A robot's trailer is pulled at the front through a hitch foot. The bar you design takes that foot and spans the two front posts. The datum is the hitch axis, on the trailer's middle line, 117 mm above the floor.

The posts' inner faces are 410 mm apart. They are 20 mm slotted profile with a 6.2 mm slot, lips 1.8 mm thick, and room behind them 11 mm wide at the lips and 4.3 mm deep. Each post has 5.5 mm holes through it at heights 0 and 36 mm, so a key can reach a screw head inside the slot.

The foot is 100 mm wide and lies flat against the front, flush with the posts' front faces. Its four M4 screws are at height 0, at 27 and 42 mm on each side.

You have 40 mm of depth behind that face, and may use heights from -20 to 60 mm. Worst case: the towing vehicle hangs on the hitch's stop and twists the bar with 40 N m about its length. Two a year.

Twist decides this piece. Each end takes half, 20 N m, so one screw an end would let the bar turn.

I use two M5 screws at each end, 36 mm apart, which share the twist as a couple of 20 / 0.036 = 560 N. They have button heads, 2.75 mm high, which sit behind the slot's lips and are tightened through the posts. The ends therefore turn up into ears that reach the upper holes.

Between foot and ears the bar is solid, 14 mm high and 20 mm deep. There the shear is 20,000 / (0.227 × 20 × 14²) = 22 MPa, low for 6061-T6. The middle 100 mm widens to 28 mm to back the foot, and radii of 4 and 8 mm ease the steps.

Everything lies in one outline, so the bar is laser-cut from 20 mm plate. Only the threads remain: M5 in the ends and M4 in the front, tapped in a jig.

The model, in FreeCAD:

```python
"""Tow bar. Solid, and held by two screws at each end: it bears the 40 N m of a towing vehicle that hangs on the hitch's stop. X runs across the trailer from its middle line, Y up from the hitch axis, and Z ahead from the bar's back; the foot lies on Z = 20"""

import FreeCAD as App
import Part
from FreeCAD import Vector

LUG_FOOT_W = 100
LUG_SCREWS_Y = (-42, -27, 27, 42)
TOW_BAR_H, TOW_PAD_H, TOW_SCREWS_Z = 14, 28, (0, 36)
BOX_W = 450
BAR = 20
INSIDE_W = BOX_W - 2 * BAR
PITCH = {4: 0.7, 5: 0.8}


def outline(corners, height):
    """A straight block through corners (x, y) or (x, y, radius)."""
    points = [Vector(c[0], c[1], 0) for c in corners]
    block = Part.Face(Part.makePolygon(points + points[:1])).extrude(Vector(0, 0, height))
    for radius in sorted({c[2] for c in corners if len(c) > 2}):
        middles = [Vector(c[0], c[1], height / 2) for c in corners if c[2:] == (radius,)]
        edges = [e for e in block.Edges if any((e.CenterOfMass - m).Length < 0.01 for m in middles)]
        block = block.makeFillet(radius, edges)
    return block


def core_depth(d, depth):
    return depth + 3 * PITCH[d]


def tapped(at, out, d, depth):
    """A tapped hole in the face at a point, with its core hole and drill point. The upper M5 holes come out through the 14 mm ears; the others are blind."""
    core = (d - PITCH[d]) / 2
    down = out * -1
    hole = Part.makeCylinder(d / 2, depth, at, down)
    drilled = Part.makeCylinder(core, core_depth(d, depth), at, down)
    point = Part.makeCone(core, 0, 0.6 * core, at + down * core_depth(d, depth), down)
    return hole.multiFuse([drilled, point])


TOW_BAR_SCREWS = [(Vector(s * INSIDE_W / 2, z, BAR / 2), Vector(s, 0, 0)) for s in (-1, 1) for z in TOW_SCREWS_Z]

end, half, pad, top = INSIDE_W / 2, TOW_BAR_H / 2, LUG_FOOT_W / 2, TOW_SCREWS_Z[1] + TOW_BAR_H / 2
side = [(pad, -TOW_PAD_H / 2, 4), (pad + 12, -half, 8), (end, -half), (end, top), (end - TOW_BAR_H, top, 4), (end - TOW_BAR_H, half, 8), (pad + 12, half, 8), (pad, TOW_PAD_H / 2, 4)]
bar = outline(side + [(-x, *rest) for x, *rest in side[::-1]], BAR)
for at, out in TOW_BAR_SCREWS:
    bar = bar.cut(tapped(at, out, 5, 16))
for y in LUG_SCREWS_Y:
    bar = bar.cut(tapped(Vector(y, 0, BAR), Vector(0, 0, 1), 4, 12))

result = bar.removeSplitter()
Part.show(result)
```
